On the door of a delivery robot, a band of light meets a lit emblem in the middle. This piece frames the emblem, carries it and glows round it.

Datum: door's face, midway across the door and at half the height of the band. The piece sits in a pocket whose floor is 6 mm behind the face. The band's lenses, about 25 mm high, end 55.5 mm to each side. An LED strip, 10 mm wide, runs straight across behind the piece; its front is 2.7 mm above the pocket's floor.

The emblem is a flat lozenge of translucent plastic, 78 × 34 × 1.5 mm, and is to be lit from behind with a bright margin all round. Guests will touch and wipe it. 1,000 a year.

It has to pass light, hide the LEDs and hold a flat emblem in front. A shallow box of opal polycarbonate, open at the back, does all three and moulds in one piece without slides.

The outline is a lozenge, 110 × 56 mm. Its ends are 26 mm high, so they continue the line of the band's lenses, 0.5 mm away. Round the emblem it leaves about 15 mm of lit margin at the ends and 10 mm above and below.

It is 10 mm deep and stands 4 mm proud of the door. The front wall is 2 mm and the sides about 1.6 mm. That puts the inside of the front some 5 mm from the LEDs, too near for their light to reach the whole margin. Above and below the emblem, the middle of the margin lies 22 mm off the strip's line and gets straight from the LEDs only (5.3 / 22.6)³, about 1% of what falls on the front over the strip; reflection inside the box adds to that, but with the strip alone the margin stays dim there. So two LED boards are asked of the designer of the door's lighting, stuck to the pocket's floor above and below the strip. Each is 6 mm wide and bends with the outline, so that its row of 18 LEDs runs under the middle of the margin, 5.5 mm inside the outline, and reaches 48 mm to each side. The LEDs are no more than 6 mm apart, level with the strip's front and as bright for their length as the strip, which takes about 2 W more for the two boards. The middle of the margin then gets as much as the front over the strip, and its edges, up to 5.5 mm away, still get (5.3 / 7.64)³, or 33%. The box is open over both boards, and its sides clear them by 0.9 mm. Until the boards are fitted, the bright margin all round is missed.

A notch 13 mm high and 3.5 mm deep in each end lets the strip pass beneath. The sides lean 2° for release, and a small flat on one end takes the gate.

The model, in build123d:

```python
"""Badge bezel. The origin is on the floor under the robot's middle, with z up and the front at -y; the brief's datum lies at (0, -175, 631)."""

import math
from build123d import *

THIN_COVE = 1.2
BAND_Z = 631
DOOR_X = 164
BEZEL_OUTLINE = [(12, -28, 25), (55, -13, 2), (55, 13, 2), (12, 28, 25)]
BEZEL_Y, POCKET_Y = -179, -169
CUT = Mode.SUBTRACT
RIGHT = (1, 0, 0)
FRONT = (0, -1, 0)


def tan(degrees):
    return math.tan(math.radians(degrees))


def block(x, y, z, mode=Mode.ADD):
    add(Solid.make_box(x[1] - x[0], y[1] - y[0], z[1] - z[0], Plane((x[0], y[0], z[0]))), mode=mode)


def outline(corners, grow=0.0):
    """A face from corners (u, v) or (u, v, radius)."""
    with BuildSketch() as sketch:
        Polygon(*[c[:2] for c in corners], align=None)
        for u, v, radius in (c for c in corners if len(c) == 3):
            fillet(sketch.vertices().sort_by_distance((u, v, 0))[0], radius)
        if grow:
            offset(amount=grow)
    face = sketch.sketch.face()
    return face if face.normal_at().Z > 0 else -face


def symmetric(half):
    return [*half, *[(-u, *rest) for u, *rest in reversed(half)]]


def prism(face, plane, start, end):
    """A tool body: the face drawn on the plane, between two distances along its normal."""
    return Solid.extrude(plane.offset(start) * face, plane.z_dir * (end - start))


def lozenge(grow, y0, y1, draft, cove=0.0):
    """The bezel's outline from y0 forward to y1. cove rounds its front edge, and its corners by so much more."""
    corners = symmetric([(x, z, radius + cove) for x, z, radius in BEZEL_OUTLINE])
    with BuildPart() as part:
        loft([Plane((0, y, BAND_Z), x_dir=RIGHT, z_dir=FRONT) * outline(corners, grow + (y0 - y) * tan(draft)) for y in (y0, y1)], ruled=True)
        if cove:
            fillet(part.faces().sort_by(Axis.Y)[0].edges(), cove)
    return part.part


def bezel_notch():
    """The LED strip passes under the bezel."""
    return prism(outline([(POCKET_Y, BAND_Z - 6.5), (POCKET_Y, BAND_Z + 6.5), (POCKET_Y - 3.5, BAND_Z + 6), (POCKET_Y - 3.5, BAND_Z - 6)]), Plane.YZ, -DOOR_X, DOOR_X)


with BuildPart() as part:
    add(lozenge(0, POCKET_Y, BEZEL_Y, -2))
    add(lozenge(-1.6, POCKET_Y, BEZEL_Y + 2, -1, THIN_COVE), mode=CUT)
    block((BEZEL_OUTLINE[1][0] - 1, BEZEL_OUTLINE[1][0]), (POCKET_Y - 5.2, POCKET_Y), (BAND_Z - 2, BAND_Z + 2))  # land for the gate
    add(bezel_notch(), mode=CUT)

result = part.part
```
